- Job: shift a microscope's condenser mount sideways by ±1 mm in any direction, and hold it there until its own screws lock it.
- Number: 200 a year, one per machine.
- Datum: top face of the cast base, on the optical axis; angles anticlockwise from +x.
- The mount's round flange is 64 mm across and 8 high, and slides on the base.
- Threads in the base: three M3 on a 75 mm circle, at 60°, 180° and 300°.
- A bought spring plunger, M5 × 18, pushes with 6 to 20 N from 0°.
- A hex key can reach in only from 120° and 240°.
- A table passes 16 mm above the base. At one end of its travel, two screw heads under it come within 32 mm of the axis, 13 mm above the base, and a motor lead within 37 mm, 11.6 mm above the base.
- A read head under the table passes 43 mm from the axis, on the 90° side, and reaches down to 2 mm above the base.
- It sits close to the light path, in a clean lab instrument.

Three pushers at 120° centre a round flange completely: two screws set the position and the spring follows. The ring only has to carry them, so it is turned from 6061 tube, parted off, drilled in a jig and anodised black.

The bore is 68 mm. That leaves 2 mm round the flange, so 1 mm remains at full shift. The outside is 82 mm, giving a 7 mm wall: ten turns of M4 thread for each adjuster, and 1.8 mm of metal on either side of the 3.4 mm holes for the fixing screws.

Height is 10 mm. The M5 and the two M4 threads run radially at half height, 5 mm, where they meet the flange's 8 mm rim and not its edge. The M5 keeps 2.5 mm of metal above and below. Fixing holes at 60°, 180° and 300° fall midway between the pushers, so no two holes cross. The moving table still clears the ring by 6 mm, the screw heads under it by 3 mm and its motor lead by 1.6 mm. The read head passes 2 mm beside the ring, so the outside can't grow.

The part in CadQuery (millimetres):

```python
"""Centring ring. Two set screws and a spring plunger shift the condenser's mount in it; the mount's own screws then lock it."""

import cadquery as cq

CLEAR = {2.5: 2.9, 3: 3.4, 4: 4.5, 5: 5.5, 6: 6.6, 8: 9}  # ISO 273 medium
LEAD_IN = 0.5
CENTRING_RING, CENTRING_BOLTS, CENTRING_SCREWS = (82, 68, 10), (3, 75, 60), (120, 240)  # its two screws lie open when the first slide is under the lens
PLUNGER = (5, 18)

outside, bore, height = CENTRING_RING
count, diameter, start = CENTRING_BOLTS
ring = (
    cq.Workplane("XY")
    .circle(outside / 2)
    .circle(bore / 2)
    .extrude(height)
    .edges("%CIRCLE")
    .chamfer(LEAD_IN)
    .faces(">Z")
    .workplane(origin=(0, 0, 0))
    .polarArray(diameter / 2, start, 360, count)
    .hole(CLEAR[3])
)
for degrees, thread in ((0, PLUNGER[0]), *[(degrees, 4) for degrees in CENTRING_SCREWS]):
    ring = ring.cut(
        cq.Workplane("YZ", origin=(0, 0, height / 2))
        .circle(thread / 2)
        .extrude(outside)
        .rotate((0, 0, 0), (0, 0, 1), degrees)
    )

result = ring
```
